The cover closes a drive wheel on the vehicle's side, turns with it and carries the larger bearing. Heights are from its joint with the wheel's shell, positive toward the vehicle.

- Shell: 132 across, bore 114 free down to -3.3, six M4 threads on radius 61.
- Bearing: 40 x 12, from -7.5 to 4.5, held both ways. The standing shaft is 17 across.
- A circlip on the shaft lies against the bearing from 4.5 to 5.5. It is fitted after the cover, from outside, and spreads to 25 across.
- Standing coils and leads reach 1.5 between radius 25 and 50.
- The vehicle's clamp starts at 13.5.
- The bearing takes 1.5 kN in a knock, and 250 N along the shaft.
- IP54, at the shaft and at the joint. Hands touch the rim.
- 6,000 a year.

A380 die-casting suits a ribbed disc at this volume. Spigot and bearing seat are turned in one chucking, so the shaft stays central in the shell.

The bearing seat is 39.97, a press of 0.03. At 85 C the aluminium has given up 0.025 of that, so the outer ring, which turns under the load, is also bonded with retaining compound. A shoulder holds the bearing outward and a bore circlip in a 42.5 groove holds it inward, so the press needn't take the 250 N. The shoulder is relieved inside 34 across and touches only the outer ring.

Beyond it a 25.2 bore lets the spread circlip through. The outer 5 mm is bored to 26 for a lip seal, pressed in after the circlip.

The spigot is 113.93 across and 3 long, with a groove for a 112 x 1 O-ring. The flange is 6 thick and countersunk to 8.2 for six M4 screws. An ISO 7046 head needs 9.4 and would stand 0.6 proud where hands touch, and a 9.4 countersink would reach the rim's chamfer. So the screws are DIN 965, whose 7.5 heads lie within about 0.1 of flush.

The middle rises to 11, which makes room over the coils and stays 2.5 from the clamp. It is 3 thick with six ribs. The turned rim has a 0.3 chamfer for hands.

CAD program (CadQuery, mm):

```python
"""Cover. Its joint with the shell lies at z = 54, and +z points toward the vehicle."""

import math
import cadquery as cq

STOCK = 0.5  # on the machined faces of die castings
LEAD_IN = 0.5
NOSE = 0.2  # in the corners of bores
TREAD_Z1 = 54
BODY_LENGTH, FLANGE_R, JOINT_Z, FLANGE_Z = 65, 66, TREAD_Z1, 60
CROWN_R, CROWN_FOOT_R, CROWN_EDGE = 53.8, 54.7, 1.2
FLANGE_EDGE = 0.3  # chamfer where a hand meets the turned rim
SCREW_R, SCREWS = 61, 6
SCREW_HOLE = 4.5
SCREW_SINK = 8.2  # for the 7.5 heads of DIN 965; an ISO 7046 head would stand proud
COVER_WALL, COVER_ROOM_R, COVER_STEP_Z = 3, 50.6, 56.5
SPIGOT_R, SPIGOT_Z, SPIGOT_IN_R, SPIGOT_PLAY = 57, 51, 53.5, 0.07  # H7/f7
JOINT_RING_Z = 52.45
JOINT_GROOVE = (0.78, 1.3)
COVER_BOSS_R, COVER_BOSS_Z = 23.5, 43
RIBS = 6
RIB_ROOT = 3
RIB_TIP = 2.4
COVER_RIB = 3.5
SEAL_D = 26
SEAL_W = 5
SEAL_Z, SEAL_STOP_D = BODY_LENGTH - SEAL_W, 25.2  # the spread circlip needs 25
RELIEF_D, RELIEF = 34, 0.7  # the cover's shoulder touches the outer ring only
COVER_BEARING, COVER_BEARING_Z = (17, 40, 12, 24.4), 46.5  # 6203
COVER_BEARING_TOP = COVER_BEARING_Z + COVER_BEARING[2]
RING_PRESS = 0.03
COVER_SEAT_R = (COVER_BEARING[1] - RING_PRESS) / 2
BORE_CLIP = (42.5, 5.8, 3.9, 7, 2.5)
BORE_CLIP_SLOT = 1.85


def outline(corners):
    """A closed sketch through (u, v) corners; a third number rounds that corner."""
    points = [c[:2] for c in corners]
    sketch = cq.Sketch().polygon(points + points[:1])
    for u, v, radius in (c for c in corners if len(c) == 3):
        sketch = sketch.reset().vertices(cq.selectors.NearestToPointSelector((u, v, 0))).fillet(radius)
    return sketch.reset()


def turned(corners):
    """The outline through (r, z) corners, revolved about the z axis."""
    return cq.Workplane("XZ").placeSketch(outline(corners)).revolve(360, (0, 0, 0), (0, 1, 0))


def groove(r0, r1, z, width):
    return turned([(r0, z), (r1, z), (r1, z + width), (r0, z + width)])


def rib_section(z, height):
    """A drafted rib across the radius, rooted a little way into the wall at z."""
    blend = math.copysign(0.7, height)
    half = [(RIB_ROOT / 2 + 2, z - blend), (RIB_ROOT / 2, z + blend, 1.5), (RIB_TIP / 2, z + height, 0.8)]
    return outline([(-u, *rest) for u, *rest in half[::-1]] + half)


def cover_casting():
    under, bore, ceiling = JOINT_Z - STOCK, COVER_BEARING[1] / 2, BODY_LENGTH - COVER_WALL
    rib = (
        cq.Workplane("YZ", origin=(COVER_BOSS_R - 1, 0, 0))
        .placeSketch(rib_section(ceiling, -COVER_RIB))
        .extrude(COVER_ROOM_R - COVER_BOSS_R + 2)
    )
    casting = turned([
        (SEAL_STOP_D / 2 - 0.7, BODY_LENGTH), (CROWN_R, BODY_LENGTH, CROWN_EDGE), (CROWN_FOOT_R, FLANGE_Z, 0.8), (FLANGE_R + 0.3, FLANGE_Z),
        (FLANGE_R + 0.6, under), (SPIGOT_R + 0.6, under, 0.8), (SPIGOT_R + 0.4, SPIGOT_Z), (SPIGOT_IN_R, SPIGOT_Z), (SPIGOT_IN_R - 0.4, COVER_STEP_Z, 1),
        (COVER_ROOM_R + 0.2, COVER_STEP_Z, 1), (COVER_ROOM_R - 0.2, ceiling, 1.5), (COVER_BOSS_R + 0.7, ceiling, 1.5), (COVER_BOSS_R, COVER_BOSS_Z, 1),
        (bore - 0.3, COVER_BOSS_Z), (bore - 0.8, COVER_BEARING_TOP - STOCK, 0.8), (RELIEF_D / 2 - 0.3, COVER_BEARING_TOP - STOCK),
        (RELIEF_D / 2 - 0.6, COVER_BEARING_TOP + RELIEF - STOCK), (SEAL_STOP_D / 2 - 0.3, COVER_BEARING_TOP + RELIEF - STOCK)])
    for i in range(RIBS):
        casting = casting.union(rib.rotate((0, 0, 0), (0, 0, 1), (i + 0.5) * 360 / RIBS))
    return casting


bore, spigot, top = COVER_SEAT_R, SPIGOT_R - SPIGOT_PLAY / 2, BODY_LENGTH + LEAD_IN
cover = cover_casting()
# spigot, joint face and chamfered rim
cover = cover.cut(turned([
    (spigot - 2 * LEAD_IN, SPIGOT_Z - LEAD_IN), (spigot, SPIGOT_Z + LEAD_IN), (spigot, JOINT_Z, NOSE), (FLANGE_R, JOINT_Z), (FLANGE_R, FLANGE_Z - FLANGE_EDGE),
    (FLANGE_R - FLANGE_EDGE - 1, FLANGE_Z + 1), (FLANGE_R + 2, FLANGE_Z + 1), (FLANGE_R + 2, SPIGOT_Z - LEAD_IN)]))
# seats of bearing 6203 (P7) and of the lip seal (H8)
cover = cover.cut(turned([
    (0, COVER_BOSS_Z - LEAD_IN), (bore + 2 * LEAD_IN, COVER_BOSS_Z - LEAD_IN), (bore, COVER_BOSS_Z + LEAD_IN), (bore, COVER_BEARING_TOP, NOSE),
    (RELIEF_D / 2, COVER_BEARING_TOP), (RELIEF_D / 2, COVER_BEARING_TOP + RELIEF, NOSE), (SEAL_STOP_D / 2, COVER_BEARING_TOP + RELIEF),
    (SEAL_STOP_D / 2, SEAL_Z), (SEAL_D / 2, SEAL_Z, NOSE), (SEAL_D / 2, BODY_LENGTH - LEAD_IN), (SEAL_D / 2 + LEAD_IN, top), (0, top)]))
# grooves of the O-ring and of the bore circlip
cover = cover.cut(groove(SPIGOT_R - JOINT_GROOVE[0], SPIGOT_R + 1, JOINT_RING_Z - JOINT_GROOVE[1] / 2, JOINT_GROOVE[1]))
cover = cover.cut(groove(bore - 1, BORE_CLIP[0] / 2, COVER_BEARING_Z - BORE_CLIP_SLOT, BORE_CLIP_SLOT))
cover = (
    cover.copyWorkplane(cq.Workplane("XY", origin=(0, 0, FLANGE_Z)))
    .polarArray(SCREW_R, 0, 360, SCREWS)
    .cskHole(SCREW_HOLE, SCREW_SINK, 90, depth=FLANGE_Z - JOINT_Z + 1)
)

result = cover
```
